A ring is needed to clamp the outer race of a 25 x 52 x 20.6 mm bearing in an aluminium block, against pulls of 2,600 N and at up to 90 °C. With the bearing's front face as datum, the block's 52 mm seat runs on 1.7 mm forward and opens into a 72 mm room; a turning flange 50 mm across lies 9 mm ahead, on a 32 mm shaft. Six M4 screws come through the block from behind on a 61 mm circle, one every 60° from 0°, pull 3 kN each and end 8 mm ahead of the datum, while a 6 mm cable socket at 90° and a 4.2 mm air passage at 210°, both 32.5 mm from the axis, must stay clear. Five hundred a year.

The screws pull at 30.5 mm radius and the race pushes back at about 24.4 mm, so the ring is twisted inside out. 18 kN × 6.1 mm / 2π gives 17.5 N m in its section. At a notch only 6.3 mm of width remains, and the stress there is about 400 N/mm². Mild steel would yield, so I use pre-hardened 42CrMo4, turned from hollow bar and zinc plated.

The flange is 71.6 mm across and 6 mm thick, tapped through so that the M4 screws use its full depth. A 2 mm nose, 51.9 mm across, enters the seat and reaches the race. It holds the flange 0.3 mm off the block, so the screws always load the bearing and never the aluminium.

Two 6.4 mm notches, open at the rim, clear the socket and the air passage.

The model, in build123d:

```python
"""Bearing retainer.

z runs to the rear from the flange's front face; the datum, the bearing's front face, is at z = 8.
"""

import math
from build123d import *

MAIN_BEARING = (25, 52, 20.6)  # 3205
BLOCK_REAR_BORE = 46  # the block's shoulder behind the bearing; the ring's bore is the same
RETAINER_D = 71.6
RETAINER_T = 6
RETAINER_L = 8
RETAINER_R = 30.5
RETAINER_SCREWS = 6
RETAINER_THREAD = 4
RETAINER_OUTSIDE = [(RETAINER_D, 0, 0.3), (RETAINER_D, RETAINER_T, 0.3), (MAIN_BEARING[1] - 0.1, RETAINER_T), (MAIN_BEARING[1] - 0.1, RETAINER_L, 0.3)]
RETAINER_INSIDE = [(BLOCK_REAR_BORE, 0, 0.3), (BLOCK_REAR_BORE, RETAINER_L, 0.3)]
PASSAGE_R = 32.5
RETAINER_NOTCH_W = 6.4
BRAKE_LEAD_ANGLE, AIR_ANGLE = 90, 210  # the cable socket and the air passage


def polar(radius, angle):
    return radius * math.cos(math.radians(angle)), radius * math.sin(math.radians(angle))


def circle_of(radius, count, first=0):
    return [polar(radius, first + 360 * k / count) for k in range(count)]


RETAINER_HOLES = circle_of(RETAINER_R, RETAINER_SCREWS)


def contour(corners, outside=True):
    """The points (diameter, z) of a turned contour, with its chamfers; its two ends run out into end faces."""
    face = -10 if outside else 10
    path = [(corners[0][0] + face, corners[0][1]), *corners, (corners[-1][0] + face, corners[-1][1])]
    points = []
    for before, (d, z, *cut), after in zip(path, path[1:], path[2:]):
        for other in (before, after) if cut else ():
            share = cut[0] / math.hypot((other[0] - d) / 2, other[1] - z)
            points.append((d + (other[0] - d) * share, z + (other[1] - z) * share))
        if not cut:
            points.append((d, z))
    return points


def half_section(outside=None, inside=None):
    """Half of a turned shape; with a bore's contour alone, half of the room in that bore."""
    rim = contour(outside) if outside else contour(inside, False)
    core = contour(inside, False) if outside and inside else [(0, rim[0][1]), (0, rim[-1][1])]
    return Plane.XZ * Face(Wire.make_polygon([(d / 2, z) for d, z in rim + core[::-1]]))


def front(z, points):
    """Places on a face that looks forward, toward -z."""
    return Locations(*[Pos(x, y, z) * Rot(180, 0, 0) for x, y in points])


with BuildPart() as retainer:
    revolve(half_section(RETAINER_OUTSIDE, RETAINER_INSIDE), Axis.Z)
    with front(0, RETAINER_HOLES):
        Hole(RETAINER_THREAD / 2)
    with BuildSketch():
        with Locations(*[Rot(0, 0, angle) * Pos(PASSAGE_R + RETAINER_NOTCH_W / 2, 0) for angle in (BRAKE_LEAD_ANGLE, AIR_ANGLE)]):
            SlotCenterToCenter(RETAINER_NOTCH_W, RETAINER_NOTCH_W)
    extrude(amount=RETAINER_T, mode=Mode.SUBTRACT)

result = retainer.part
```
